- One of two upright rods on which an instrument carriage rises 200 mm on recirculating ball bushes.
- Datum: the top face of the lower plate. The rod stands in a seat 5 mm deep there, and an M8 screw from below reaches 15 mm into it.
- Its upper end passes through an 8 mm plate, from z = 372 to 380, and may not stand above it.
- Both plates are bored to suit the rod. The upper one has 2 mm of play round its own screws, and takes its place from the rods before these are tightened. Bushes are sold for 12, 16, 20 and 25 mm.
- Side load: 80 N from a bush, worst at mid-height. The rod may bow 0.1 mm at most, or the instrument sways.
- Inside a closed column, lightly oiled.
- 40 a year.

Balls roll directly on this rod, so it must be hard and ground. Stock linear shafting is both, and needs only cutting to length and a thread.

Stiffness picks the diameter. Taken as simply held over 372 mm, a 16 mm rod bows 80 × 372³ / (48 × 210,000 × 3,217) = 0.13 mm, which is too much. A 20 mm rod bows 0.05 mm. I take 20, in the stock tolerance h6: at 19.987 to 20.000 mm it slides into plates bored to H7. The program draws it at 19.98, which is below that and would add play in the bushes, so it must be ordered as 20 h6.

The length is 384 mm: 5 mm in the lower seat, then 379 mm, so that it ends 1 mm below the upper plate's top face. At 385 mm it would end flush and leave nothing for tolerances: a rod cut 0.2 mm too long would stand above the plate. At 384 mm the plate still holds it over 6.5 mm. Only the lower end is tapped, M8 and 17 mm deep, for the screw that draws it down into its seat. The upper end is held sideways by the bored plate, which takes its place from the rods, and is free along its length, so the rod can't be strained when the plate is fitted. Both ends have 0.5 mm chamfers, which also spare the bushes' seals.

The part in build123d (millimetres):

```python
"""Guide rod. z = 0 is its lower end, 5 mm below the lower plate's top face."""

from build123d import *

PEDESTAL_Z = 590
COLUMN_TOP = 962
PLATE_T = 8
MAST_TOP = COLUMN_TOP + PLATE_T
GUIDE_D = 20
GUIDE_SEAT = 5
GUIDE_TOP_GAP = 1  # the rod ends this far below the upper plate's top face
PITCH = {2.5: 0.45, 3: 0.5, 4: 0.7, 5: 0.8, 6: 1, 8: 1.25, 10: 1.5, 12: 1.75}
TAP_DEPTH = {5: 13, 6: 17, 8: 17, 10: 23}
CUT = Mode.SUBTRACT
CENTRE = [(0, 0)]


def outline(points):
    """A polygon; a third number at a corner is its radius."""
    with BuildSketch() as sketch:
        with BuildLine():
            Polyline(*[p[:2] for p in points], close=True)
        make_face()
        for x, y, r in [p for p in points if len(p) > 2]:
            fillet(sketch.vertices().sort_by_distance((x, y, 0))[0], r)
    return sketch.sketch


def discs(d, points=CENTRE):
    with BuildSketch() as sketch:
        with Locations(*points):
            Circle(d / 2)
    return sketch.sketch


def prism(sketch, axis, a, b, mode=Mode.ADD):
    """Extrudes a sketch from a to b along "x" (drawn in y, z), "y" (x, z), "z" (x, y) or a plane's normal."""
    low, high = sorted((a, b))
    plane = axis.offset(low) if isinstance(axis, Plane) else {"x": Plane.YZ.offset(low), "y": Plane.XZ.offset(-high), "z": Plane.XY.offset(low)}[axis]
    extrude((plane.location * sketch).faces(), high - low, dir=plane.z_dir, mode=mode)


def turned(profile, mode=Mode.ADD, at=Pos()):
    """Revolves a profile of (radius, z) about z."""
    revolve((at * Plane.XZ.location * outline(profile)).faces(), Axis.Z.located(at), mode=mode)


def blind_hole(d, at):
    """A tapped hole down from z = 0 of at; the tap drill runs on for three pitches and ends in its point."""
    depth = TAP_DEPTH[d]
    core, floor = (d - PITCH[d]) / 2, -depth - 3 * PITCH[d]
    turned([(0, 0), (d / 2, 0), (d / 2, -depth), (core, -depth), (core, floor), (0, floor - 0.6 * core)], CUT, at)


d = GUIDE_D - 0.02  # drawn with clearance; the stock is 20 h6
length = MAST_TOP - PEDESTAL_Z + GUIDE_SEAT - GUIDE_TOP_GAP
thread = 8
both = False

with BuildPart() as part:
    prism(discs(d), "z", 0, length)
    chamfer(part.edges().filter_by(GeomType.CIRCLE), 0.5)
    blind_hole(thread, Rot(180, 0, 0))
    if both:
        blind_hole(thread, Pos(0, 0, length))

result = part.part
```
